This is the base of a table server for pickles. A glass jar rests on it, and the set is lifted by a handle joined to a ring on the base.

Heights are from the table, diameters about the vertical axis.
- The jar's flat bottom, 76.6 mm across, sits at 22 mm.
- The ring has an 82 mm bore and is 85 mm outside. Its lower face sits at 20 mm. The base must centre it and join it for good.
- Load: up to 40 N, down on the jar's seat and up through the ring.
- The set must stand on a 15 degree slope. Take its centre of mass at 126 mm, the jar's rim.
- No more than 115 mm across and 130 g.
- Vinegar drips, hand washing; the colour must match silver tableware.
- 1,500 a year.

One shell can do all three jobs: seat, centre and stand. I spin it from 1 mm brass C260 and silver it after joining. At 1,500 a year a chuck is enough tooling. The shell weighs about 115 g; at 2 mm it would break the mass limit.

The top is a flat seat at 22 mm, 76.2 mm across. It drops 2 mm to a land at 20 mm for the ring. The radius at the step's root runs out at 81.9 mm diameter, just inside the 82 mm bore, so the step centres the ring and leaves its whole lower face on flat metal for solder.

A slope of 15 degrees needs a standing radius of 126 × tan 15° = 34 mm. The flank flares to 100 mm diameter and the rim turns under to a flat ring of 46 mm radius. That hides the cut edge, and needs a split chuck to release it. No bend is tighter than 1 mm on its inner side, one sheet thickness.

CAD program (CadQuery, mm):

```python
"""Foot."""

import math

import cadquery as cq

SHEET = 1.0  # thickness of the brass
GALLERY_Z, SEAT_Z = 20.0, 22.0  # the jar's seat is a raised step that centres the gallery
SEAT = [(0, SEAT_Z - SHEET, 0), (38.8, SEAT_Z - SHEET, 1), (39.6, GALLERY_Z - SHEET, 2)]
RIM = [(49, 8.3, 2.7), (49, SHEET, 3), (44.5, SHEET, 0)]  # the rim turns right under, and lies flat on the table
FOOT = [*SEAT, (44.3, GALLERY_Z - SHEET, 2), (45.7, 9.2, 2), *RIM]


def profile(rows, offset=0.0):
    """The corner arcs (start, middle, end) of a line through (x, y, corner radius) rows, offset to its left."""
    arcs = []
    for before, (x, y, radius), after in zip(rows, rows[1:], rows[2:]):
        u = cq.Vector(x - before[0], y - before[1]).normalized()
        v = cq.Vector(after[0] - x, after[1] - y).normalized()
        turn = math.copysign(1, u.cross(v).z)  # 1 for a left turn, -1 for a right turn
        n1, n2 = cq.Vector(-u.y, u.x), cq.Vector(-v.y, v.x)
        centre = cq.Vector(x, y) + (n1 + n2) * (turn * radius / (1 + u.dot(v)))
        points = [centre + n * (offset - turn * radius) for n in (n1, (n1 + n2).normalized(), n2)]
        arcs.append([(p.x, p.y) for p in points])
    return arcs


rows = FOOT
(x0, y0, _), (x1, y1, _) = rows[0], rows[-1]

# along the inside of the sheet, round the rim's edge and back along the outside
outline = cq.Workplane("XZ").moveTo(x0, y0)
for start, middle, end in profile(rows):
    outline = outline.lineTo(*start).threePointArc(middle, end)
outline = outline.lineTo(x1, y1).lineTo(x1, y1 - SHEET)
for start, middle, end in reversed(profile(rows, SHEET)):
    outline = outline.lineTo(*end).threePointArc(middle, start)
outline = outline.lineTo(x0, y0 + SHEET).close()

result = outline.revolve(360, (0, 0, 0), (0, 1, 0))
```
